Cooling air comes through a window in a baffle and must be led to the left cylinder of an opposed twin engine. The datum is the crank axis at the baffle's rear face: x aft, y out to the left, z up. The window spans y 96 to 134, z ±52. The crankcase has flat faces at z ±55 out to y 32, with M5 threads at y 27.5: above at x 32 and 150, below at x 32 and 72. Its mounting flange fills x 0 to 18 out to y 59, and the carburettor's base reaches y 22. The fins fill x 69 to 177, y 72 to 138, z ±52. Under them the exhaust port begins at x 89; outside them the head begins at y 142 and fills z ±47. Engine heat and vibration act all the time; at full throttle the engine turns 4500 to 5700 rpm with its propeller. Twelve a year.

The crankcase already closes the inner side, so the duct needs only a top, a bottom and an outer wall: one sheet with two bends, and a third for a small tab. I take 1.2 mm 5052-H32, which bends to an inner radius of 1.8 mm without cracking and stands the heat beside the fins.

The outer wall lies at y 140, outside the window, and ends at x 68, just ahead of the fins. The two flanges lie on the crankcase, 110 mm apart, and take the M5 screws in 5.5 mm holes. Their inner edge at y 22.5 clears the carburettor, and a notch to x 19, y 60 clears the mounting flange.

The upper flange runs on to x 182 and covers the fins to their rear end, so that little air escapes upward. The lower one stops at x 86, 3 mm before the exhaust port.

Behind the outer wall the upper flange overhangs the crankcase by 105 mm. With a free edge, 1.2 mm sheet of that reach rings at about 90 Hz, while the engine shakes it at 75 to 95 Hz: it would crack. So the bend and the top 7 mm of the outer wall, z 48 to 55, run on to x 182 as a lip, which passes between the fins and the head. Alone it would not help: only the bending of the two flanges would hold the outer wall up and down, and wall, lip and flanges would swing together at about 75 Hz. So the front edge of the upper flange is also turned up, from y 100 to 130, into a tab 14 mm high, held flat on the baffle by two M4 screws with lock nuts. The baffle is stiff in its own plane and holds the wall, the wall holds the lip, and the lip holds the free edge. A 3 mm radius where the lip leaves the wall, and round-ended slots beside the tab, give cracks no corner to start from.

Each link of that chain has its own pitch. The lip reaches 114 mm behind the wall; with the flange beside it, it has 140 mm⁴, and with a third of the flange's mass it weighs 0.14 kg/m: 0.56 x √(9.8 N m² / 0.14 kg/m) / (0.114 m)² = 360 Hz. The flange, now held at both edges, rings at 4.4 x 90 = 396 Hz. The wall and what hangs on it, 60 g, are held by the 10 mm of flange between tab and wall; a strip of it 10 mm wide gives 300 N/mm, so 360 Hz. Together that makes 1 / √(1/360² + 1/396² + 1/360²), about 210 Hz, over twice the engine's 95 Hz.

I ask the baffle's designer for two 4.5 mm holes for the tab, at y 107 and 123, z 63.5. The tab's screws are tightened before the M5 screws, whose holes leave the duct 0.25 mm to come up to the baffle.

The model, in build123d:

```python
"""Cylinder duct left. The origin is the crank axis at the baffle's rear face; y runs to the right here, so this duct lies at negative y."""

from build123d import *

BOND = 0.1
CRANKCASE = (220, 124, 110)
BAFFLE_T = 1.2
DUCT, DUCT_ROOT, DUCT_ENDS = (140, 68, 1.8), (22.5, 60, 19), {1: 182, -1: 86}  # wall, its end, bend; a flange's edge and its notch; where the upper and lower flange end
DUCT_SCREWS, DUCT_SCREW_Y = {1: (32, 150), -1: (32, 72)}, 27.5
DUCT_LIP, DUCT_TAB = (48, 3), (100, 130, 14, 4, 2)  # the lip's lower edge, its radius at the wall; tab: from, to, height, foot, width of the slots beside it
DUCT_TAB_SCREWS = [(107, 63.5), (123, 63.5)]  # y, z; the baffle needs the same holes
CLEAR = {3: 3.4, 4: 4.5, 5: 5.5, 6: 6.6, 8: 9}


def holes(d, spots):
    """Round holes in the sketch that is open."""
    with Locations(*spots):
        Circle(d / 2, mode=Mode.SUBTRACT)


DUCT_Z, DUCT_EDGE = CRANKCASE[2] / 2, DUCT[0] - DUCT[2]


def duct_flange(up):
    """The flat part of the upper or lower flange, from the rear end of its bend to the front end."""
    (inner, notch, back), end, free = DUCT_ROOT, DUCT_ENDS[up], DUCT_EDGE - BAFFLE_T
    rear = [(end, DUCT_EDGE)] if up > 0 else [(DUCT[1], DUCT_EDGE), (DUCT[1], free), (end, free)]  # the upper bend runs on with the lip
    return [*rear, (end, inner), (back, inner), (back, notch), (BOND, notch), (BOND, DUCT_EDGE)]


def make_cylinder_duct_right():
    """From the engine's origin: it leads from the baffle to the fins, and covers them."""
    wall, end, bend = DUCT
    with BuildPart() as duct:
        with BuildSketch(Plane.YZ.offset(BOND)):
            RectangleRounded(2 * (wall + BAFFLE_T), 2 * (DUCT_Z + BAFFLE_T), bend + BAFFLE_T)
            RectangleRounded(2 * wall, 2 * DUCT_Z, bend, mode=Mode.SUBTRACT)
            with Locations((DUCT_EDGE, 0)):
                Rectangle(400, 200, align=(Align.MAX, Align.CENTER), mode=Mode.SUBTRACT)
        extrude(amount=DUCT_ENDS[1] - BOND)
        with BuildSketch(Plane.XZ):  # behind the wall's end only the lip is left
            with Locations((end, DUCT_LIP[0])):
                RectangleRounded(200, 200, DUCT_LIP[1], align=(Align.MIN, Align.MAX))
        extrude(amount=-200, mode=Mode.SUBTRACT)
        for up, screws in DUCT_SCREWS.items():
            with BuildSketch(Plane.XY.offset(up * (DUCT_Z + BAFFLE_T / 2))):
                Polygon(*duct_flange(up)[::-1], align=None)
                holes(CLEAR[5], [(x, DUCT_SCREW_Y) for x in screws])
            extrude(amount=BAFFLE_T / 2, both=True)
        # The tab is turned up from the upper flange, between two slots
        start, stop, height, foot, slot = DUCT_TAB
        middle = (start + stop) / 2
        with BuildSketch(Plane.XY.offset(DUCT_Z)):
            with Locations((BOND, middle)):
                Rectangle(2 * foot, stop - start)
            with Locations((BOND, start - slot / 2), (BOND, stop + slot / 2)):
                SlotOverall(2 * foot + slot, slot)
        extrude(amount=2 * BAFFLE_T, both=True, mode=Mode.SUBTRACT)
        with BuildSketch(Plane((BOND, middle, DUCT_Z), x_dir=(1, 0, 0), z_dir=(0, -1, 0))) as side:
            Polygon((0, 0), (foot, 0), (foot, BAFFLE_T), (BAFFLE_T, BAFFLE_T), (BAFFLE_T, height), (0, height), align=None)
            fillet(side.vertices().sort_by_distance((BAFFLE_T, BAFFLE_T, 0))[0], bend)
            fillet(side.vertices().sort_by_distance((0, 0, 0))[0], bend + BAFFLE_T)
        extrude(amount=(stop - start) / 2, both=True)
        with BuildSketch(Plane.YZ):
            with Locations(*DUCT_TAB_SCREWS):
                Circle(CLEAR[4] / 2)
        extrude(amount=2 * BAFFLE_T, mode=Mode.SUBTRACT)
    return duct.part


piece = make_cylinder_duct_right()

with BuildPart() as other:
    add(piece)
    mirror(about=Plane.XZ, mode=Mode.REPLACE)

result = other.part
```
